The fingers' grip of a pair of poultry shears has to hold a greasy hand that pulls with 200 N, 100 mm from the pivot. Leave room for four fingers, at least 75 mm long and 18 mm wide at the middle, after a soft lining has been added. From the pivot, y toward the tips, it encloses a 3.2 mm steel tang (z = -3.2 to 0) that runs from y = -45 to -112 between x = 0 and 12, with a spur to (-20, -54). Above the tang the blade's shank, x = -14 to 5, enters the grip at about y = -32. It also holds a 1.9 mm steel hook, centred on z = 0, whose root curves from (3, -115) to (-26, -135). The opposite grip comes as near as (12, -36), (14, -47) and (31, -93), and closes 1 degree further. A thumb latch sweeps 6.8 mm above z = 0 down to y = -50. Dishwasher use; 200,000 a year.

A closed loop keeps a greasy hand on, and polypropylene stands the dishwasher and is light. I mould it straight round the tang and the hook, which fixes both without another joint.

The mould parts at z = 0, the tang's face. The inner bar carries the pull and hides the tang, so it is up to 14 mm thick; the outer bar is only 10 mm. Near the latch the half thickness stays at 6.5 mm or less, under the 6.8 mm sweep. The finished opening is 86 x 22 mm.

A stepped recess round the opening, 1.4 mm deep on the inner bar's faces and about 2 to 2.6 mm at its rim on the outer bar, takes the lining, so that its rim ends against a wall and not in a feather edge. Three 2.2 mm holes in each face are left by mould pins that hold the steel steady against the flowing plastic; the lining's shot closes them. The collar end is crowned, with 1.5 mm rounded edges.

The model, in CadQuery:

```python
"""Loop handle."""

import math
import cadquery as cq

BLADE_T = 3.2
REAR_SPUR = [(-14.2, -42.5, 12), (-20.6, -52.8, 1.8), (-17.2, -55, 1.8), (-11.3, -43.5, 7)]  # stiffens the root of the loop's outer bar
REAR_TANG = [(2.7, -47.5, 11), (3.4, -72, 60), (-0.5, -111, 3), (9, -112, 3), (12.6, -78, 120), (10.8, -53, 25), (4.8, -42.6, 8)]
REAR_SHANK = [(1.6, -28.6, 5), (-14.2, -23, 1)]  # only as far as it clears the collar
KEY_D = 4.2
REAR_KEYS = [(1, -91), (10.5, -103)]
HOOK_T = 1.9
HOOK_PRONGS = [(-33.7, -151.2, 1.3), (-31.2, -152.1, 2), (-20.3, -146.8, 3.7), (-16.6, -154.3, 3.7), (-24.8, -157, 1), (-23.4, -159.9, 1.2), (-7.2, -157, 22)]
HOOK_ROOT = [(8.4, -116, 2), (-1.8, -114, 2), (-2.8, -134.5, 10), (-13, -142.5, 9), (-26, -134.6, 1)]
HOOK_HOLE, HOOK_KEYS = 2.4, [(2.8, -120), (-6.3, -142.2), (-21, -142.4)]
LOOP_ROWS = [(-4, -20, -6, -51.5, 6, 1.6), (-16.5, -21, -7.8, -51.9, 6, 1.6), (-18.8, -31, -9.6, -52.9, 6, 1.6), (-19, -42, -11.7, -54.8, 5.8, 1.8),
             (-22, -52, -14.5, -59, 5.5, 3), (-27, -63.5, -18.5, -67.5, 5.2, 3.3), (-33, -78, -24, -81, 5, 3.3), (-37, -93.5, -27.2, -95, 5, 3.7),
             (-37.6, -110, -28, -109.5, 5, 3.4), (-35.5, -124, -26, -122, 5, 3.5), (-31, -136, -22.5, -131.3, 5, 3.3), (-23.5, -143.8, -18.3, -136, 5, 1.8),
             (-13, -147, -13.5, -137.9, 5, 1.6), (-2.5, -144.3, -9, -135.8, 5.2, 1.6), (5.5, -134, -6, -130.5, 5.7, 1.6), (10.5, -121, -5, -120, 6.4, 1.6),
             (14, -106.5, -6, -106, 7, 1.6), (15.8, -92, -5, -92, 7, 1.6), (15.5, -77, -2.2, -77, 7, 1.6), (13.6, -61.5, 0, -64, 6.7, 1.3),
             (10.7, -50, -0.5, -56.5, 6.5, 1), (7.4, -44, -1.9, -53.5, 6.3, 1), (7.6, -37, -3.2, -52.3, 6.1, 1.3), (6.5, -26, -4.5, -51.7, 6, 1.6)]
FULLNESS, SECTION_STEPS = 2.6, 14  # a fullness of 2 would be an ellipse
LOOP_COLLAR = (-4.4, -32.5, -17)
END_CROWN, END_ROUND = 60, 1.5
SOFT_SKIN, SEAM_INSET, RECESS_FILLET = 1.4, 0.3, 0.4  # the lining thins a little toward its seam
LINING_SEAM = [(-33, -110.5, 70), (-28.5, -129.8, 22), (-20.6, -141.5, 13), (-4.1, -140.1, 15), (6.9, -124.5, 35), (13, -93.6, 100),
               (11.5, -59.9, 25), (6.1, -50.8, 12), (-0.6, -47, 12), (-8.8, -47.6, 11), (-15.5, -52.4, 17), (-30.5, -84, 55)]
PEG_D, LOOP_PEGS = 2.2, [(7.5, -72), (5, -99), (1, -126)]  # mould pins steady the steel here; the soft shot fills their holes
LOOP_BAND = [(-21, -39.8), (-16, -38.5), (-11.5, -37.2), (-6.5, -39.8), (-2, -39.5), (3, -39.5), (10, -42)]
BAND_W, BAND_DEPTH = 2.6, 0.3


def rounded(corners):
    """The closed line through corners (x, y, radius)."""
    line = cq.Workplane("XY")
    for i, (x, y, r) in enumerate(corners):
        corner = cq.Vector(x, y)
        back = (cq.Vector(*corners[i - 1][:2]) - corner).normalized()
        on = (cq.Vector(*corners[(i + 1) % len(corners)][:2]) - corner).normalized()
        half = back.getAngle(on) / 2
        start, end = (corner + way * (r / math.tan(half)) for way in (back, on))
        middle = corner + (back + on).normalized() * (r / math.sin(half) - r)
        line = line.lineTo(start.x, start.y) if i else line.moveTo(start.x, start.y)
        line = line.threePointArc((middle.x, middle.y), (end.x, end.y))
    return line.close()


def make_rear_blade():
    """The rear blade's tang, with its inner face on z = 0."""
    keys = cq.Workplane("XY").pushPoints(REAR_KEYS).circle(KEY_D / 2).extrude(-BLADE_T)
    return rounded(REAR_SPUR + REAR_TANG + REAR_SHANK).extrude(-BLADE_T).cut(keys)


def make_hook():
    return rounded(HOOK_PRONGS + HOOK_ROOT).pushPoints(HOOK_KEYS).circle(HOOK_HOLE / 2).extrude(HOOK_T / 2, both=True)


def flowing(inset=0, lined=False):
    """The front half of the loop's smooth body, or what lies inset under its skin; lined: and behind the loop's lining."""
    padded = [LOOP_ROWS[-1], *LOOP_ROWS, LOOP_ROWS[0]]
    turns = [math.pi * k / SECTION_STEPS for k in range(SECTION_STEPS + 1)]
    oval = [cq.Vector(math.cos(t), math.sin(t)) * (abs(math.cos(t)) ** FULLNESS + abs(math.sin(t)) ** FULLNESS) ** (-1 / FULLNESS) for t in turns]
    grid = []
    for before, row, after in zip(padded, LOOP_ROWS, padded[2:]):
        ends = []
        for i, by in ((0, SEAM_INSET if lined else inset), (2, -row[5] if lined else -inset)):
            along = (cq.Vector(*after[i:i + 2]) - cq.Vector(*before[i:i + 2])).normalized()
            ends.append(cq.Vector(*row[i:i + 2]) + cq.Vector(-along.y, along.x) * by)
        a, b = ends
        grid.append([(a + b) * 0.5 + (b - a) * (0.5 * p.x) + cq.Vector(0, 0, (row[4] - inset) * p.y) for p in oval])
    wires = [
        cq.Wire.assembleEdges([cq.Edge.makeSpline(list(line), periodic=True, parameters=list(range(len(line) + 1)))])
        for line in zip(*grid)
    ]
    outside = [face for face in cq.Solid.makeLoft(wires).Faces() if face.geomType() == "BSPLINE"]
    base = cq.Face.makeFromWires(wires[-1], [wires[0]])
    return cq.Workplane(obj=cq.Solid.makeSolid(cq.Shell.makeShell([*outside, base])))


def skin(plan, depth, lined=False):
    """A cutter for the skin of the handle, depth deep, inside a plan."""
    return plan.extrude(10).cut(flowing(depth, lined))


def off_parting(faces):
    """The edges of these faces that rise from the parting plane."""
    return faces.edges().filter(lambda edge: edge.Center().z > 1)


def loop_form():
    """The front half of the handle's outside: the smooth body, its crowned end and the wavy band round its neck."""
    upper, lower = ([(x, y + way * BAND_W / 2) for x, y in LOOP_BAND] for way in (1, -1))
    wave = (
        cq.Workplane("XY")
        .spline(upper)
        .lineTo(*lower[-1])
        .spline(lower[-2::-1], includeCurrent=True)
        .close()
    )
    x, y, slant = LOOP_COLLAR
    crown_edge = math.sqrt(END_CROWN**2 - 10**2) - END_CROWN
    crown = (
        cq.Workplane("YZ")
        .moveTo(crown_edge, -10)
        .threePointArc((0, 0), (crown_edge, 10))
        .lineTo(18, 10)
        .lineTo(18, -10)
        .close()
        .extrude(20, both=True)
        .rotate((0, 0, 0), (0, 0, 1), slant)
        .translate((x, y, 0))
    )
    body = flowing().cut(crown)
    body = off_parting(body.faces("%CYLINDER")).fillet(END_ROUND)
    return body.cut(skin(wave, BAND_DEPTH))


def soft_zone():
    """The room of the lining."""
    zone = skin(rounded(LINING_SEAM), SOFT_SKIN, lined=True)
    zone = off_parting(zone.faces("%BSPLINE")).fillet(RECESS_FILLET)
    peg = cq.Solid.makeCone(PEG_D / 2, PEG_D / 2 + 0.25, 8)
    return zone.union(cq.Workplane("XY").pushPoints(LOOP_PEGS).eachpoint(lambda loc: peg.moved(loc)))


def make_loop_handle():
    half = loop_form().cut(soft_zone())
    return half.union(half.mirror("XY")).cut(make_rear_blade()).cut(make_hook())


result = make_loop_handle()
```
